Operators drop a steel box section into a welding jig from above, and this part guides it sideways. The section is nominally 120 mm wide and 80 mm high, but may measure up to 120.96 mm across. It must come to rest on copper blocks 35 mm above the jig plate, never on your part, because the blocks carry the welding current. Separate straps clamp it. The plate has two M8 threads for you, 60 mm either side of the work's centreline. On one side a copper block begins 28 mm beyond the line through those threads. The work weighs about 9 kg. Expect spatter and knocks. We use two per jig, 240 a year.

Guiding without carrying is the whole job. The slot is 121.5 mm wide, which leaves 0.54 mm over the widest section allowed. Its floor is at 33 mm, 2 mm below the work, so the copper always takes the weight. The mouth has 5 mm chamfers to catch a section that comes down off centre.

I make it from 8 mm S235, laser-cut, bent once and powder coated. The upright web is 250 mm wide and 100 mm high, so about 64 mm of plate stands on each side of the slot to take knocks. The foot is 75 mm deep with two 9 mm holes 52 mm from the web's back. That leaves the screws clear of the 12 mm inside bend, and the foot ends 23 mm past them, 5 mm short of the copper block.

The part in CadQuery (millimetres):

```python
"""Saddle."""

from math import cos, pi
import cadquery as cq

CLEARANCE = {3: 3.4, 4: 4.5, 5: 5.5, 6: 6.6, 8: 9, 10: 11, 12: 13.5, 16: 17.5}

STAND_T, STAND_R, STAND_FOOT, STAND_SCREW_Y = 8, 12, 75, 52
WORK_Z = 35
SADDLE_W = 250
SADDLE_H = 100
SADDLE_SPOTS = [(-60, STAND_SCREW_Y), (60, STAND_SCREW_Y)]
SADDLE_SLOT, SADDLE_LEAD, SADDLE_RELIEF = 121.5, 5, 2  # for a box section to EN 10219-2, up to 120.96 wide; the saddles only guide it


def flange_section(t, r, length, x=0):
    """A square bend and its flange, on a web that lies from y = 0 to t."""
    middle = lambda radius: (r + t - radius * cos(pi / 4), r + t - radius * cos(pi / 4))
    return (
        cq.Workplane("YZ", origin=(x, 0, 0))
        .moveTo(0, r + t)
        .threePointArc(middle(r + t), (r + t, 0))
        .lineTo(length, 0)
        .lineTo(length, t)
        .lineTo(r + t, t)
        .threePointArc(middle(r), (t, r + t))
        .close()
    )


def stand(web, left, right, spots):
    """An upright web on a bent foot."""
    foot = flange_section(STAND_T, STAND_R, STAND_FOOT, left).extrude(right - left)
    holes = cq.Workplane("XY").pushPoints(spots).circle(CLEARANCE[8] / 2).extrude(STAND_T)
    return web.extrude(-STAND_T).union(foot).cut(holes)


web = (
    cq.Workplane("XZ")
    .polyline([
        (-SADDLE_W / 2, STAND_R + STAND_T),
        (SADDLE_W / 2, STAND_R + STAND_T),
        (SADDLE_W / 2, SADDLE_H),
        (SADDLE_SLOT / 2 + SADDLE_LEAD, SADDLE_H),
        (SADDLE_SLOT / 2, SADDLE_H - SADDLE_LEAD),
        (SADDLE_SLOT / 2, WORK_Z - SADDLE_RELIEF),
        (-SADDLE_SLOT / 2, WORK_Z - SADDLE_RELIEF),
        (-SADDLE_SLOT / 2, SADDLE_H - SADDLE_LEAD),
        (-SADDLE_SLOT / 2 - SADDLE_LEAD, SADDLE_H),
        (-SADDLE_W / 2, SADDLE_H),
    ])
    .close()
)

result = stand(web, -SADDLE_W / 2, SADDLE_W / 2, SADDLE_SPOTS)
```
